The press that seals our pouch cells leans 30° forward, yet stands on a level vacuum chamber floor. This block makes up the angle and holds the press; 200 a year. Datum: where the press's middle axis meets the floor. Heights run along that axis.

- **Floor:** openings let outside air in under the block. A 2.5 mm cord seals round them on 280 x 84 mm. The chamber above is at -95 kPa.
- **Cylinder:** 54.5 mm square, M5 screws on a 38 mm square, rear face at height 17. Its elbow reaches 48 mm sideways. It pushes down with 880 N.
- **Posts:** two of 16 mm, at 122 mm each side. Each runs in a ball bush (28 mm pilot 13 long, flange 37 square x 6) above a rod seal 16 x 24 x 5.
- **Lower jaw's support:** 200 x 46 mm, at height 38, square to the posts; it returns the 880 N. It is held by four M5 screws on 184 x 33 mm and placed by two 5 mm dowels, 68 mm each side and 14 mm behind the axis.
- **Lead post:** carries the lower jaw's leads. It screws into the top with an M4 thread 8 mm long, 112 mm to the right of the axis and 38 mm in front.
- **Room on the floor:** 310 mm wide, 53 mm behind datum.

Expect spilt electrolyte.

The block is both the press's frame and part of the chamber's wall, so every hole in it is either sealed or blind. It is milled from 6061-T6 and anodised, 300 mm long, with its underside cut at 30° to the top. The seats for bushes and seals are bored in the set-up that faces the top, which keeps the posts parallel and square to the jaw.

- **Pocket:** 116 x 58 mm, open to the outside air. It takes the cylinder and its elbow. The press's force runs from its ceiling to the jaw's seat above, so it never loads the floor.
- **Roof:** 21 mm thick. The cylinder's M5 holes go 14.4 mm deep and leave 6.6 mm.
- **Post seats:** the flanges lie flush in 6 mm pockets. Each rod seal sits under its bush, which shuts it in.
- **Floor screws:** four M6 from below, inside the cord, where they can't leak. Air lifts the block with 280 x 84 x 0.095 = 2.2 kN, or 0.56 kN each.

The part in build123d (millimetres):

```python
"""Wedge block. Gives the press its slope and roofs the floor's openings. It is drawn from the brief's datum, z up the press's axis and y to the rear."""

import math
from build123d import *

PITCH = {3: 0.5, 4: 0.7, 5: 0.8, 6: 1, 8: 1.25, 10: 1.5}  # ISO 261
REAM_RUN_OUT = 1.5
SEAT_MOUTH = 0.5
POCKET_R = 7
HEAD_TILT = 30
WEDGE_W, WEDGE_TOP, WEDGE_BACK, WEDGE_FRONT = 300, 38, 42, -60
WEDGE_POCKET, WEDGE_CEILING, WEDGE_THREAD, CEILING_THREAD, GUIDE_THREAD = (116, 58), 17, 12, 12, 10
WEDGE_SCREWS = [(x, y) for x in (-78, 78) for y in (-30, 30)]  # on the floor
POST_X = 122
POST_HOLE = 16.5
GUIDE_D = 28
GUIDE_SEAT = 13
SEAL_D = 24
SEAL_ROOM = 5.5
GUIDE_SQUARE = 37
GUIDE_FLANGE_T = 6
GUIDE_PCD = 38
GUIDE_SCREWS = [(s * GUIDE_PCD / math.sqrt(8), t * GUIDE_PCD / math.sqrt(8)) for s in (-1, 1) for t in (-1, 1)]
GUIDE_POCKET, GUIDE_POCKET_R, GUIDE_BED = GUIDE_SQUARE + 0.4, 4, WEDGE_TOP - GUIDE_FLANGE_T  # the flange lies flush
SADDLE_THREAD = 9.5
LEAD_POST_AT = (112, -38)
SUPPORT_THREAD = 11
SUPPORT_SCREWS = [(x, y) for x in (-92, 92) for y in (-16.5, 16.5)]
DOWELS = [(-68, 14), (68, 14)]
DOWEL_D = 5
DOWEL_IN = 10
DOWEL_ROOM = 1
DOWEL_FIT = 0.02
RAM_SQUARE = 38
X, Y, Z = Vector(1, 0, 0), Vector(0, 1, 0), Vector(0, 0, 1)
BELOW = (Align.CENTER, Align.CENTER, Align.MAX)
CUT = Mode.SUBTRACT
SIDES = (-1, 1)


def facing(point, way, across=None):
    """A place at point whose z runs along way, and whose x along across."""
    if across is None:
        across = Y if abs(Vector(way).X) > 0.9 else X
    return Location(Plane(origin=point, x_dir=across, z_dir=way))


def drilled(d, depth):
    Cylinder(d / 2, depth, align=BELOW, mode=CUT)


def tapped(d, depth):
    """A blind thread, drilled three pitches deeper."""
    drilled(d, depth)
    drilled(round(d - PITCH[d], 1), depth + 3 * PITCH[d])


def reamed(d, depth):
    """A blind fit, drilled a little deeper."""
    drilled(d, depth)
    drilled(round(d - 0.2, 1), depth + REAM_RUN_OUT)


def rims(builder, d):
    return builder.edges().filter_by(GeomType.CIRCLE).filter_by(lambda edge: math.isclose(edge.radius, d / 2))


slope = math.tan(math.radians(HEAD_TILT))
with BuildPart() as wedge:
    with BuildSketch(Plane.YZ):
        Polygon((WEDGE_FRONT, -WEDGE_FRONT * slope), (WEDGE_BACK, -WEDGE_BACK * slope), (WEDGE_BACK, WEDGE_TOP), (WEDGE_FRONT, WEDGE_TOP), align=None)
    extrude(amount=WEDGE_W / 2, both=True)
    with BuildSketch(Plane.XY.offset(WEDGE_CEILING)):
        RectangleRounded(*WEDGE_POCKET, POCKET_R)
    extrude(amount=-2 * WEDGE_TOP, mode=CUT)
    with Locations(facing((0, 0, WEDGE_CEILING), -Z)):
        with GridLocations(RAM_SQUARE, RAM_SQUARE, 2, 2):
            tapped(5, CEILING_THREAD)
    with BuildSketch(Plane.XY.offset(GUIDE_BED)):
        with GridLocations(2 * POST_X, 0, 2, 1):
            RectangleRounded(GUIDE_POCKET, GUIDE_POCKET, GUIDE_POCKET_R)
    extrude(amount=GUIDE_FLANGE_T, mode=CUT)
    with Locations(*[(s * POST_X, 0, GUIDE_BED) for s in SIDES]):
        drilled(GUIDE_D, GUIDE_SEAT)
        drilled(SEAL_D, GUIDE_SEAT + SEAL_ROOM)
        drilled(POST_HOLE, 2 * WEDGE_TOP)
        with Locations(*GUIDE_SCREWS):
            tapped(4, GUIDE_THREAD)
    for seat in (GUIDE_D, SEAL_D):
        chamfer(rims(wedge, seat).group_by(Axis.Z)[-1], SEAT_MOUTH)
    with Locations(*[(x, y, WEDGE_TOP) for x, y in SUPPORT_SCREWS]):
        tapped(5, SUPPORT_THREAD)
    with Locations((*LEAD_POST_AT, WEDGE_TOP)):
        tapped(4, SADDLE_THREAD)
    with Locations(*[(x, y, WEDGE_TOP) for x, y in DOWELS]):
        reamed(DOWEL_D - DOWEL_FIT, DOWEL_IN + DOWEL_ROOM)
    with Locations(*[Rot(-HEAD_TILT, 0, 0) * facing((x, y, 0), -Z) for x, y in WEDGE_SCREWS]):
        tapped(6, WEDGE_THREAD)

result = wedge.part
```
